An automatic pipetting probe draws samples from tubes that a user loads in racks, by hand, from above. Heights count from the tray on which a rack stands, lengths from the middle of its place.

- At least 14 glass tubes, 13 mm across and 75 mm long.
- Two studs, 3 mm across and 6 mm high, stand on the centreline at −60 and +40 mm. The rack must seat on them one way round only.
- The next rack's centreline is 38 mm away.
- The rack sinks into a deck opening 193 mm long, whose top face lies at 66 mm. It must still be easy to grip.
- The raised probe passes at 92 mm; keep tube tops at least 8 mm below it.
- Water and dilute reagents drip on it.
- Four in each machine, 800 a year.

Two rows of eight tubes at 20 mm pitch give 16 places in a block 190 mm long. Its width of 37 mm leaves 1 mm to the next rack, and 2.75 mm of wall outside the holes.

I drill it from an acetal block cut to size; acetal machines cleanly and takes up little water. Strong acid attacks it, so spills must be rinsed off.

The holes are 13.5 mm across and 60 mm deep in a block 67 mm high. Tube tops stand at 7 + 75 = 82 mm, 10 mm under the probe, with 15 mm of glass to hold.

At each end the top 18 mm is cut away beside a fin 6 mm thick. Fingers pinch the fins below deck level.

The stud holes are 6.5 mm deep, midway between tubes, where the block is solid. Cones 8 mm wide at the mouth lead them onto the studs. Turned end for end, the holes miss the studs, and the rack won't sit down.

CAD program (CadQuery, mm):

```python
"""Sample rack."""

import cadquery as cq

RACK_L = 190
RACK_H = 67
SAMPLE_W = 37
PLACE_PITCH = 20
PLACE_D = 13.5
PLACE_DEPTH = 60
PLACE_ROWS = [PLACE_PITCH * (k - 3.5) for k in range(8)]
FIN_T, FIN_L, FIN_H = 6, 13, 18
RACK_STUDS = (-60, 40)


def rack(width, length, studs):
    """It is lifted by a fin at each end, and two cones find the studs."""
    notch_w = (width - FIN_T) / 2 + FIN_L
    notches = (
        cq.Workplane("XY", origin=(0, 0, RACK_H - FIN_H))
        .rarray(FIN_T + notch_w, length, 2, 2)
        .rect(notch_w, 2 * FIN_L)
        .extrude(FIN_H)
        .edges("|Z")
        .fillet(5)
    )
    return (
        cq.Workplane("XY")
        .box(width, length, RACK_H, centered=(True, True, False))
        .cut(notches)
        .copyWorkplane(cq.Workplane("YX"))
        .pushPoints([(y, 0) for y in studs])
        .cskHole(3.4, 8, 90, depth=6.5)
    )


result = (
    rack(SAMPLE_W, RACK_L, RACK_STUDS)
    .copyWorkplane(cq.Workplane("XY", origin=(0, 0, RACK_H)))
    .pushPoints([(x, y) for x in (-9, 9) for y in PLACE_ROWS])
    .hole(PLACE_D, PLACE_DEPTH)
)
```
